Design the plate that presses a meter wire onto a terminal, 100,000 a year. The terminal is a flat brass saddle, 10 mm wide, with an M5 screw through its middle; take its top as datum. Copper wire up to 4 mm2, about 2.6 mm thick when stranded, lies beside the screw, along the saddle's edges. Ring lugs with a tongue up to 5.5 mm wide come in across one edge instead.

The screw has a plain neck 4.4 mm thick under a spring washer of 9 mm. The plate must stay on that neck for good and lift 2.8 mm with the screw. It mustn't turn at 2 N m, nor let the wire slip out sideways, even when lifted. Clamping force is about 2 kN.

The case leaves a recess 12.9 mm wide and 11.6 mm long, with its floor 3.8 mm below datum. Air is indoor, up to 50 °C.

Steel strip 1 mm thick, stamped in a progressive die and nickel plated, takes the clamping force and bends easily.

Both edges are turned down into lips 10.4 mm apart inside, 0.2 mm a side over the saddle, so the plate can't turn. Between screw and lip remains 5.2 - 2.5 = 2.7 mm, which admits the wire and shuts it in. The lips reach 3.5 mm down: clear of the recess floor, and still 0.7 mm over the saddle's edge when the plate is lifted by 2.8 mm.

One lip has a gap of 6 mm for the lug's tongue, leaving 2 mm of lip on each side of it.

The plate goes over the thread first. A hollow punch then coins a ring 6.2 mm across and 0.3 mm deep, which closes the hole to 4.6 mm round the neck and makes the plate captive.

CAD program (OpenSCAD, mm):

```openscad
// Pressure plate. Its lips straddle the terminal: they keep it from turning, and shut the wire in beside the screw.

$fn = 96;
eps = 0.01;

PLAY = 0.2;
WASHER_BORE = 4.6;
TERMINAL_W = 10;
PLATE_T = 1;
PLATE_R = 0.5;
PLATE_LIP = 3.5;
LUG_GAP = 6;
PLATE_W = TERMINAL_W + 2 * (PLAY + PLATE_T);
COIN = [6.2, 0.3];  // closes the plate's hole round the screw's neck

module rounded_rectangle(wide, high, radius) {
    offset(r = radius)
        square([wide - 2 * radius, high - 2 * radius], center = true);
}

// The section of a strip with both ends bent down; its top is at 0.
module channel(wide, high, thick, radius) {
    intersection() {
        translate([0, -high])
            difference() {
                rounded_rectangle(wide, 2 * high, radius + thick);
                rounded_rectangle(wide - 2 * thick, 2 * (high - thick), radius);
            }
        translate([-wide / 2, -high])
            square([wide, high]);
    }
}

difference() {
    translate([0, 0, PLATE_T])
        rotate([90, 0, 0])
            linear_extrude(TERMINAL_W, center = true)
                channel(PLATE_W, PLATE_LIP + PLATE_T, PLATE_T, PLATE_R);

    // gap in one lip for a ring lug's tongue
    translate([PLATE_W / 2, 0, 0])
        cube([2 * (PLATE_R + PLATE_T), LUG_GAP, 2 * (PLATE_LIP + eps)], center = true);

    translate([0, 0, -eps])
        cylinder(d = COIN[0], h = COIN[1] + eps);

    translate([0, 0, -eps])
        cylinder(d = WASHER_BORE, h = PLATE_T + 2 * eps);
}
```
